A dancing toy stands and tilts on two large shoes, each rigid with its leg. Design the left one. Datum: the floor under the leg's centre; x to the figure's right, y forward, z up, in mm.

- Leg: a bar of 9.4 x 3.8 that ends at z 28. Two spring prongs below it, 6.2 over their outsides, have 0.6 barbs that catch upward at z 26.3.
- Sole: screwed on from below with 2.3 mm tapping screws at (0, -17) and (0, 32), whose bosses end at z 5.1. Its upper edge is at z 1.15 across the middle 25 mm, then rises at 10° to both sides.
- Belly: 41 above the floor at the figure's middle, 46 at 26 out and 54 at 35 out. The shoe stands 18.5 out when the leg is upright, and swings with the leg about a point 12.5 out and 82 up, from 1.5° inward to 16° outward.
- Other shoe: this one's mirror image. It is swung at least 13° outward whenever this one is upright.
- The toy must not tip backward on an 8° slope; its centre of mass is about 82 up, over the leg.
- Pull on the shoe: 67 N.
- 100,000 a year.

On an 8 degree slope the centre of mass moves 82 x tan 8° = 12 mm, so the heel reaches 23.5 mm back. The toe goes 41 mm forward, and the shoe is 43.6 mm wide. Upright, it crosses the figure's middle by 21.8 - 18.5 = 3.3 mm, but the other shoe is then swung out and stays about 11 mm away.

It is a hollow ABS moulding with a 1.6 mm wall, open below, where the sole closes it. Its lower edge follows the sole's two bevels.

An oval collar rises round the leg. Its top slants by 27 degrees and is higher on the outer side, as the belly is, so it hides the leg's end and stays clear of the body. The slant makes this shoe left-handed.

Inside the collar a socket of 9.6 x 4.0 mm holds the bar upright. The leg rests on a 1.5 mm ledge, and its prongs snap through an opening of 6.4 x 4.0 mm. The barbs bear on about 3.8 mm², so a 67 N pull gives 18 MPa there; the snap is to be tested. The toe's openings all run vertically, so they need no slides.

The model, in FreeCAD:

```python
"""Left shoe."""

import math
import FreeCAD as App
import Part
from FreeCAD import Vector

WALL, THIN = 1.6, 1.5  # shells; inner mouldings
RIB_DRAFT = 0.7
FAR = 46  # beyond the shoe's sides in x
PILOT = 1.8
BOSS = 4.6
LEG_W = 9.4
LEG_T = 3.8
ANKLE_Z = 28
ANKLE_LEDGE = 1.5
PRONGS = 6.2
SHOE_HALF, HEEL, TOE, SHOE_PEAK, SHOE_RIM, SHOE_TOP = 21.8, -23.5, 41, 1, 1.15, 25.4
PLAN_FULL, SIDE_FULL, HEEL_FULL, TOE_FULL = 2.25, 2.35, 3.3, 2.8  # 2 is an ellipse; more is fuller
COLLAR_A, COLLAR_B, COLLAR_Y, COLLAR_TOP, COLLAR_SLANT = 10, 11.5, -1, 38.7, 27
COLLAR_NOTCH = (-LEG_W / 2 - 1.1, 0, COLLAR_TOP - 4.2)
TOE_ROWS, TOE_PITCH = 3, 4.7
TOE_VENTS = ((0, 14, 7, 1.7), (7.6, 11.5, 3, 2.3), (-7.6, 11.5, 3, 2.3))  # x, first y, length and width: long slots between two rows of eyelets
SOLE_FLAT = 25
SOLE_BEVEL = 10
SOLE_SCREWS, SOLE_SEAT = [(0, -17), (0, 32)], 3.6


def tan(degrees):
    return math.tan(math.radians(degrees))


def centred_box(length, width, height, x, y, z):
    """A box centred on x and y that stands on z."""
    return Part.makeBox(length, width, height, Vector(x - length / 2, y - width / 2, z))


def rectangle(length, width, z):
    x, y = length / 2, width / 2
    return Part.makePolygon([Vector(x, y, z), Vector(-x, y, z), Vector(-x, -y, z), Vector(x, -y, z), Vector(x, y, z)])


def rounded_rectangle(length, width, radius, z):
    x, y = length / 2 - radius, width / 2 - radius
    arcs = [Part.makeCircle(radius, Vector(cx, cy, z), Vector(0, 0, 1), 90 * k, 90 * k + 90)
            for k, (cx, cy) in enumerate([(x, y), (-x, y), (-x, -y), (x, -y)])]
    edges = []
    for k, arc in enumerate(arcs):
        following = arcs[(k + 1) % 4]
        edges += [arc, Part.makeLine(arc.Vertexes[-1].Point, following.Vertexes[0].Point)]
    return Part.Wire(edges)


def ellipse(a, b, y, z):
    """An ellipse with its long half axis b along y."""
    curve = Part.Ellipse(Vector(0, y + b, z), Vector(-a, y, z), Vector(0, y, z))
    return Part.Wire([curve.toShape()])


def shoe_plan(z, half, heel, toe):
    """The shoe's full oval at a height."""
    full = lambda v: math.copysign(abs(round(v, 9)) ** (2 / PLAN_FULL), v)
    points = [Vector(half * full(math.sin(t)), (heel + toe) / 2 - (toe - heel) / 2 * full(math.cos(t)), z)
              for t in (k * math.pi / 6 for k in range(12))]
    curve = Part.BSplineCurve()
    curve.interpolate(Points=points, PeriodicFlag=True)
    return Part.Wire([curve.toShape()])


def under_tread(z):
    """All that lies under the tread, raised by z. It is bevelled along both sides."""
    side = [(SOLE_FLAT / 2, z), (FAR, z + (FAR - SOLE_FLAT / 2) * tan(SOLE_BEVEL)), (FAR, -20)]
    outline = side[::-1] + [(-x, v) for x, v in side] + side[-1:]
    profile = Part.makePolygon([Vector(x, -70, v) for x, v in outline])
    return Part.Face(profile).extrude(Vector(0, 140, 0))


def shoe_form(inset=0.0):
    """The right shoe with its collar, drawn in by inset."""
    collar = Part.makeLoft([
        ellipse(COLLAR_A - inset + 0.2, COLLAR_B - inset + 0.2, COLLAR_Y, 15),
        ellipse(COLLAR_A - inset - 0.6, COLLAR_B - inset - 0.6, COLLAR_Y, 46),
    ], True, False, False, 8)
    slant = Vector(-tan(COLLAR_SLANT), 0, 1).normalize()
    collar = collar.cut(Part.makeCylinder(FAR, FAR, Vector(0, 0, COLLAR_TOP) - slant * inset, slant))
    if not inset:
        top = max(collar.Faces, key=lambda f: f.CenterOfMass.z)
        collar = collar.makeFillet(0.7, top.Edges)
    dome = []
    for k in range(12):
        up = math.sin(math.radians(87) * (k / 11) ** 1.1)
        side, heel, toe = ((1 - up**full) ** (1 / full) * (1 - 0.025 * up) for full in (SIDE_FULL, HEEL_FULL, TOE_FULL))
        dome.append(shoe_plan(SHOE_RIM + (SHOE_TOP - SHOE_RIM - inset) * up, (SHOE_HALF - inset) * side,
                              SHOE_PEAK + (HEEL + inset - SHOE_PEAK) * heel, SHOE_PEAK + (TOE - inset - SHOE_PEAK) * toe))
    return collar.fuse(Part.makeLoft(dome, True, False, False, 8)).removeSplitter()


def toe_slots():
    slots = []
    for x, y, length, width in TOE_VENTS:
        r = width / 2
        c = length / 2 - r
        outline = Part.Wire([
            Part.LineSegment(Vector(-c, -r, 0), Vector(c, -r, 0)).toShape(),
            Part.Arc(Vector(c, -r, 0), Vector(c + r, 0, 0), Vector(c, r, 0)).toShape(),
            Part.LineSegment(Vector(c, r, 0), Vector(-c, r, 0)).toShape(),
            Part.Arc(Vector(-c, r, 0), Vector(-c - r, 0, 0), Vector(-c, -r, 0)).toShape(),
        ])
        slot = Part.Face(outline).extrude(Vector(0, 0, 10))
        slots += [slot.translated(Vector(x, y + k * TOE_PITCH, 16)) for k in range(TOE_ROWS)]
    return slots


def make_right_shoe():
    ledge = ANKLE_Z - ANKLE_LEDGE
    spread = 20 * tan(RIB_DRAFT)
    socket = Part.makeLoft([  # socket for the leg
        rounded_rectangle(LEG_W + 2.6, LEG_T + 2.6, 1, ledge),
        rounded_rectangle(LEG_W + 2.6 + 2 * spread, LEG_T + 2.6 + 2 * spread, 1 + spread, ledge + 20),
    ], True, True)
    bosses = [Part.makeCone(BOSS / 2, BOSS / 2 + spread, 20, Vector(x, y, SOLE_SEAT + THIN)) for x, y in SOLE_SCREWS]
    part = socket.multiFuse(bosses).common(shoe_form(WALL / 2))

    shell = shoe_form().cut(shoe_form(WALL)).cut(under_tread(SHOE_RIM))
    part = part.fuse(shell).removeSplitter()

    part = part.cut(Part.makeLoft([
        rectangle(LEG_W + 0.2, LEG_T + 0.2, ANKLE_Z),
        rectangle(LEG_W + 0.2 + 2 * spread, LEG_T + 0.2 + 2 * spread, ANKLE_Z + 20),
    ], True, True))
    part = part.cut(centred_box(PRONGS + 0.2, LEG_T + 0.2, ANKLE_LEDGE, 0, 0, ledge))
    part = part.cut(centred_box(2.6, 1.3, 4, *COLLAR_NOTCH))
    for x, y in SOLE_SCREWS:
        part = part.cut(Part.makeCone(PILOT / 2 + 0.05, PILOT / 2 + 0.05 - 13 * tan(RIB_DRAFT), 13, Vector(x, y, SOLE_SEAT + THIN)))
    for slot in toe_slots():
        part = part.cut(slot)
    return part


piece = make_right_shoe()

result = piece.mirror(Vector(0, 0, 0), Vector(1, 0, 0))
Part.show(result)
```
